Design the thumb piece for the sticks of a toy drone controller, 400,000 a year. Measure from the stick's pivot, z up along the upright stick.

The lever below it is a 4 mm plastic shaft whose last 6 mm have two flats, 3 mm across; its tip is at z = 13.05. The bought module's farthest upper corner lies 11.6 mm from the pivot, and the circuit board at z = -6.45. The stick comes up through a bowed square opening in the case, 21 mm across its sides and 24.3 mm across its corners. The narrowest point is at z = 10.35. The edge below it is 14.3 mm from the pivot at the sides.

The stick tilts 26° each way on both axes. At that angle the piece must stop against the opening, to spare the lever. A thumb may press down with 100 N, or sideways with 31 N at the rim. Grit must not fall straight in while the stick is upright.

The skirt has to move between module and case without touching either, so it is part of a sphere about the pivot. Radii of 12.2 and 13.5 mm leave 0.6 mm inside and 0.8 mm outside. Its rim reaches 13.2 mm out, past the opening's corners at 12.1 mm.

Four ribs on the neck are the stops. They reach 10.5 cos 26° - 10.35 sin 26° = 4.9 mm from the axis, which lands them on the opening's sides at 26°.

The socket follows the shaft's flats with 0.1 mm of play, and small crush ribs take that up. The shaft's end bears on a ledge of about 5 mm², so 100 N gives 20 MPa, which ABS carries. A core above the ledge keeps the pad from being a thick lump.

The pad is 16.8 mm across, with a dish and twenty ribs for grip. The piece is injection moulded, and two slides free the neck between pad and skirt.

CAD program (FreeCAD, mm):

```python
"""Stick cap. Built about the stick's pivot."""

from math import atan, copysign, cos, degrees, hypot, radians, sin, sqrt, tan

import FreeCAD as App
import Part
from FreeCAD import Vector

INNER_DRAFT = 0.7
SOCKET_PLAY, CRUSH, CRUSH_D = 0.1, 0.2, 0.6  # sockets are wider than their stems, and grip with ribs that are crushed
BOARD_TOP = -2.5
PIVOT_H = 6.45
LEVER_H = 19.5
TILT = 26
SHAFT_D = 4
SHAFT_FLATS = 3
THROAT_Z = 14.3
OPENING = 21
SKIRT_R, SKIRT_T, SKIRT_RIM, NECK_R, SOCKET_Z = 13.5, 1.3, 2, 3.2, 8.3
STOP_W, STOP_SPAN = 1.6, (12.2, 15)  # four ribs on the neck land on the opening at full tilt and spare the lever
PAD_R, PAD_RIM, PAD_TOP, DISH_R, DISH_DEPTH = 8.4, 17.5, 19, 4.6, 0.8
RIBS, RIB_R, RIB_SPAN = 20, 0.42, (5.3, 7.2)
PIVOT_Z = BOARD_TOP + PIVOT_H
STOP_R = OPENING / 2 * cos(radians(TILT)) - (THROAT_Z - PIVOT_Z) * sin(radians(TILT))


def post(d, z0, z1, taper=INNER_DRAFT):
    """A drafted round post or core pin: d across at z0, growing toward z1."""
    wide = d / 2 + abs(z1 - z0) * tan(radians(taper))
    return Part.makeCone(d / 2, wide, abs(z1 - z0), Vector(0, 0, z0), Vector(0, 0, z1 - z0))


def crush_ribs(length, width, z0, z1):
    """A rib on each side of a socket, which stands into a stem of this size."""
    x, y = ((side - CRUSH + CRUSH_D) / 2 for side in (length, width))
    return [
        Part.makeCylinder(CRUSH_D / 2, z1 - z0, Vector(px, py, z0))
        for px, py in [(x, 0), (0, y), (-x, 0), (0, -y)]
    ]


def flatted(d, flats, z0, z1):
    """A round with two flats."""
    slab = Part.makeBox(2 * d, flats, z1 - z0, Vector(-d, -flats / 2, z0))
    return Part.makeCylinder(d / 2, z1 - z0, Vector(0, 0, z0)).common(slab)


def profile_edge(start, end, radius):
    """An edge in the XZ plane: straight for radius 0, else an arc bulging left of its path, or right if negative."""
    (x0, z0), (x1, z1) = start, end
    a, b = Vector(x0, 0, z0), Vector(x1, 0, z1)
    if radius == 0:
        return Part.LineSegment(a, b).toShape()
    chord = hypot(x1 - x0, z1 - z0)
    sag = copysign(abs(radius) - sqrt(radius**2 - (chord / 2) ** 2), radius)
    middle = (a + b) * 0.5 + Vector(z0 - z1, 0, x1 - x0) * (sag / chord)
    return Part.Arc(a, middle, b).toShape()


inner, tip = SKIRT_R - SKIRT_T, LEVER_H - PIVOT_H
on = lambda radius, r: (r, sqrt(radius**2 - r**2))
hem, inner_rim = on(SKIRT_R, SKIRT_RIM + 0.8)[::-1], on(inner, SKIRT_RIM)[::-1]
brow = (PAD_R - 0.7, PAD_RIM + 0.9)
dish_radius = (DISH_R**2 + DISH_DEPTH**2) / (2 * DISH_DEPTH)
# each point with the radius of the edge that leads to it
outline = [
    ((0, SOCKET_Z), 0),
    ((NECK_R - 0.6, SOCKET_Z), 0),
    ((NECK_R - 0.1, SOCKET_Z + 0.8), 0),
    (on(inner, NECK_R), 0),
    (inner_rim, inner),
    ((hem[0], SKIRT_RIM), 0),
    (hem, 0),
    (on(SKIRT_R, NECK_R), -SKIRT_R),
    ((NECK_R, PAD_RIM - 1), 0),
    ((NECK_R + 0.4, PAD_RIM - 0.6), 0),
    ((PAD_R - 0.4, PAD_RIM - 0.45), 0),
    ((PAD_R, PAD_RIM), -0.5),
    (brow, -1),
    ((DISH_R, PAD_TOP), 0),
    ((0, PAD_TOP - DISH_DEPTH), dish_radius),
]
edges = [
    profile_edge(start, end, radius)
    for (start, _), (end, radius) in zip(outline, outline[1:] + outline[:1])
]
cap = Part.Face(Part.Wire(edges)).revolve(Vector(0, 0, 0), Vector(0, 0, 1), 360)

# stop ribs
stop = Part.makeBox(2 * STOP_R, STOP_W, STOP_SPAN[1] - STOP_SPAN[0], Vector(-STOP_R, -STOP_W / 2, STOP_SPAN[0]))
cap = cap.fuse(stop).fuse(stop.rotated(Vector(0, 0, 0), Vector(0, 0, 1), 90))

middle, slope = sum(RIB_SPAN) / 2, (PAD_TOP - brow[1]) / (brow[0] - DISH_R)
rib_length = RIB_SPAN[1] - RIB_SPAN[0] + 2 * RIB_R
rib = Part.makeCylinder(RIB_R, rib_length, Vector(0, 0, -rib_length / 2))
rib = rib.makeFillet(RIB_R - 0.05, [edge for edge in rib.Edges if isinstance(edge.Curve, Part.Circle)])
rib = rib.rotated(Vector(0, 0, 0), Vector(0, 1, 0), 90 + degrees(atan(slope)))
rib = rib.translated(Vector(middle, 0, PAD_TOP - slope * (middle - DISH_R) - 0.1))
ribs = [rib.rotated(Vector(0, 0, 0), Vector(0, 0, 1), 360 / RIBS * i) for i in range(RIBS)]
cap = cap.multiFuse(ribs)

cap = (
    cap.cut(flatted(SHAFT_D + SOCKET_PLAY, SHAFT_FLATS + SOCKET_PLAY, SOCKET_Z, tip))
    .multiFuse(crush_ribs(SHAFT_D, SHAFT_FLATS, SOCKET_Z + 0.6, tip))
    .cut(post(SHAFT_FLATS - 0.4, PAD_RIM - 1, tip))
)

result = cap.removeSplitter()
Part.show(result)
```
